Behind the louvred plastic front of a battery cabinet, a wall ties the frame together and lets cooling air in, but no 12 mm finger. Sizes are from the centre line (x) and the room's floor (z), in mm. M4 screws pass through it into the frame at x ±70, z 29.5 and 178.3; at x -70 and 15, z 327.1; and at x 6.5, z 91.2, 111.2, 240 and 260. The plastic front is held from inside by 3.5 mm tapping screws at (±48, 84) and (±36, 300), and its louvres span x ±72, z 31 to 243. Two rubber buffers, 40 square, are stuck to its inner face at x -23, z 101.2 and 250, and stop the batteries. The base's underside is at z 21 and its side flanges fill the corners up to z 41. The cover's inner faces are at x ±92.5 and z 335, but between z 311 and 330 a lap brings the one at +x in to 91.5. It can be seen through the louvres. The batteries make 192 V, so the wall must be earthed: its M4 screws join it to the earthed frame. Need: 3,000 a year.

Mild steel 1.2 mm thick is punched, bent and powder coated black, so that it disappears behind the louvres. Round the ten frame holes the front is masked from the powder, 10 across, so that the screw heads bear on bare steel and earth the wall.

Air comes in through 63 holes of 8 mm, which stop a 12 mm finger. They stand in three bands of seven by three at a 12 pitch, centred at z 64, 142 and 210. There they lie behind the louvres and leave the buffers whole seats: the nearest hole ends 1.2 below the lower buffer.

Flanges 14 deep along the top and both sides stiffen the sheet. The side ones start at z 42, just above the base's flanges, and end at z 305, below the cover's lap. The wall stays 0.5 inside the cover on both sides and at the top, so the cover slides over it.

The ten frame holes are 4.5 for M4, and the four for the tapping screws are 3.9.

The model, in CadQuery:

```python
"""Front wall."""

import cadquery as cq

WIDTH = 187
HEIGHT = 336
FOOT_H = 21
COVER_T, WALL_T, PAN_T, BEND_R = 1, 1.2, 1.5, 1.2
COVER_PLAY = 0.5  # between the cover and the walls and bezel
M4_CLEAR = 4.5
SIDES, TIERS = (-1, 1), (0, 1)
INNER_X = WIDTH / 2 - COVER_T
WALL_X, WALL_TOP = INNER_X - COVER_PLAY, HEIGHT - COVER_T - COVER_PLAY
LIP_TOP = 305
BATTERY_W = 65
BATTERY_H = 94
STRAP_T = 3
STRAP_X = INNER_X - PAN_T - STRAP_T
FILM_T = 0.25
PAD_SQUEEZED = 8.75
CUSHION_T = 3
CUSHION_PLAY = 0.6
TRAY_H = 13.7
LID_X = FILM_T + PAD_SQUEEZED - STRAP_X
PARTITION_X = LID_X + BATTERY_H
PAD_UP = TRAY_H + BATTERY_W  # pads and buffers bear on both layers
BAY_H = TRAY_H + 2 * BATTERY_W + CUSHION_PLAY + CUSHION_T
BASE_H, WALL_FLANGE, PAN_SCREW_UP, PAN_SCREW_X = 20, 14, 8.5, 70
PAN_ZS = [FOOT_H + k * (PAN_T + BAY_H) for k in range(3)]
FLOOR_ZS = [PAN_ZS[tier] + PAN_T for tier in TIERS]
BASE = (-PAN_SCREW_X, PAN_SCREW_X)  # a pan's screws in the walls
SHELF = (-PAN_SCREW_X, PAN_SCREW_X)
TOP_PLATE = (-PAN_SCREW_X, PARTITION_X)
PARTITION_SCREW_X = PARTITION_X - 8.5
EAR_SCREW_PITCH = 20
FRONT_FLANGE_ZS = (FOOT_H + BASE_H + 1, LIP_TOP)
INLET_D, INLET_PITCH, INLET_COLUMNS, INLET_ROWS, INLET_ZS = 8, 12, 7, 3, (64, 142, 210)
TILE_X = 48
TILE_Z = 53
GRILLE_Z = 137
BOSS_CLEAR = 3.9
BOSSES = [(s * x, z) for s in SIDES for x, z in ((TILE_X, GRILLE_Z - TILE_Z), (36, 300))]


def ear_screws(floor):
    return [(PARTITION_SCREW_X, floor + PAD_UP + s * EAR_SCREW_PITCH / 2) for s in SIDES]


def wall_screws():
    pans = [(x, z + PAN_SCREW_UP) for z, xs in zip(PAN_ZS, (BASE, SHELF, TOP_PLATE)) for x in xs]
    return pans + [at for floor in FLOOR_ZS for at in ear_screws(floor)]


FRONT_SCREWS = wall_screws()


def make_wall(tip, flange_zs):
    """An end wall with its outer face at y = 0, and top and side flanges that end at y = tip."""
    start, end = flange_zs
    outer_r = BEND_R + WALL_T
    flat_x = WALL_X - outer_r
    inner_x, inner_top = WALL_X - WALL_T, WALL_TOP - WALL_T
    sides = (
        cq.Workplane("XY", origin=(0, 0, start))
        .moveTo(-WALL_X, tip)
        .lineTo(-WALL_X, outer_r)
        .tangentArcPoint((outer_r, -outer_r))
        .lineTo(flat_x, 0)
        .tangentArcPoint((outer_r, outer_r))
        .lineTo(WALL_X, tip)
        .lineTo(inner_x, tip)
        .lineTo(inner_x, outer_r)
        .tangentArcPoint((-BEND_R, -BEND_R))
        .lineTo(-flat_x, WALL_T)
        .tangentArcPoint((-BEND_R, BEND_R))
        .lineTo(-inner_x, tip)
        .close()
        .extrude(end - start)
    )
    top = (
        cq.Workplane("YZ")
        .moveTo(0, FOOT_H)
        .lineTo(0, WALL_TOP - outer_r)
        .tangentArcPoint((outer_r, outer_r))
        .lineTo(tip, WALL_TOP)
        .lineTo(tip, inner_top)
        .lineTo(outer_r, inner_top)
        .tangentArcPoint((-BEND_R, -BEND_R))
        .lineTo(WALL_T, FOOT_H)
        .close()
        .extrude(flat_x, both=True)
    )
    return sides.union(top)


wall = (
    make_wall(WALL_FLANGE, FRONT_FLANGE_ZS)
    .copyWorkplane(cq.Workplane("XZ"))
    .pushPoints(FRONT_SCREWS)
    .circle(M4_CLEAR / 2)
    .cutBlind(-WALL_T)
    .copyWorkplane(cq.Workplane("XZ"))
    .pushPoints(BOSSES)
    .circle(BOSS_CLEAR / 2)
    .cutBlind(-WALL_T)
)
for z in INLET_ZS:
    wall = (
        wall.copyWorkplane(cq.Workplane("XZ", origin=(0, 0, z)))
        .rarray(INLET_PITCH, INLET_PITCH, INLET_COLUMNS, INLET_ROWS)
        .circle(INLET_D / 2)
        .cutBlind(-WALL_T)
    )

result = wall
```
